- Staff push and pull a 175 kg floor robot by this part when it has no power.
- It mounts on two steel lugs, 336 mm apart, with 9 mm holes. Their faces look backward and 17 degrees upward.
- Between lug and hand it passes a plastic cover, through upright openings 29 mm wide and 49 mm tall.
- The floor of the cover's hollow for the hands is about 158 mm out from the lugs, so the grip must stand well clear of that for gloved fingers.
- Load: 400 N, level, forward or backward, anywhere on the grip.
- Indoors, wiped with cleaning agents. One per robot, 1,000 a year.

Two fixings 336 mm apart and a grip between them make a hoop. One steel tube, 28 × 2 mm, is bent once through a half circle of 168 mm radius, so both legs land on the lugs without a second bend. The tube fits the 29 mm openings and the hand. The ends stay open, with a 24 mm bore for welded threaded plugs, and the whole is powder-coated.

Straight legs of 73 mm carry the bow's centre line 241 mm out from the lugs, which leaves about 70 mm behind the grip for a gloved hand.

The tube's modulus is 992 mm³. Most of the push runs along the legs: even if they could spread freely, 383 × 336 / 4 gives 32 N m and 32 MPa in the bow. The 17 degree slope adds 117 N across the hoop, or 14 MPa at the lugs. S235 yields at 235 MPa.

CAD program (CadQuery, mm):

```python
"""Handle."""

import cadquery as cq

HANDLE_D = 28
HANDLE_WALL = 2
HANDLE_R = 168
HANDLE_LEG = 73

path = (
    cq.Workplane("XY")
    .moveTo(HANDLE_R, 0)
    .lineTo(HANDLE_R, HANDLE_LEG)
    .threePointArc((0, HANDLE_LEG + HANDLE_R), (-HANDLE_R, HANDLE_LEG))
    .lineTo(-HANDLE_R, 0)
)

handle = (
    cq.Workplane("XZ", origin=(HANDLE_R, 0, 0))
    .circle(HANDLE_D / 2)
    .circle(HANDLE_D / 2 - HANDLE_WALL)
    .sweep(path)
)

result = handle
```
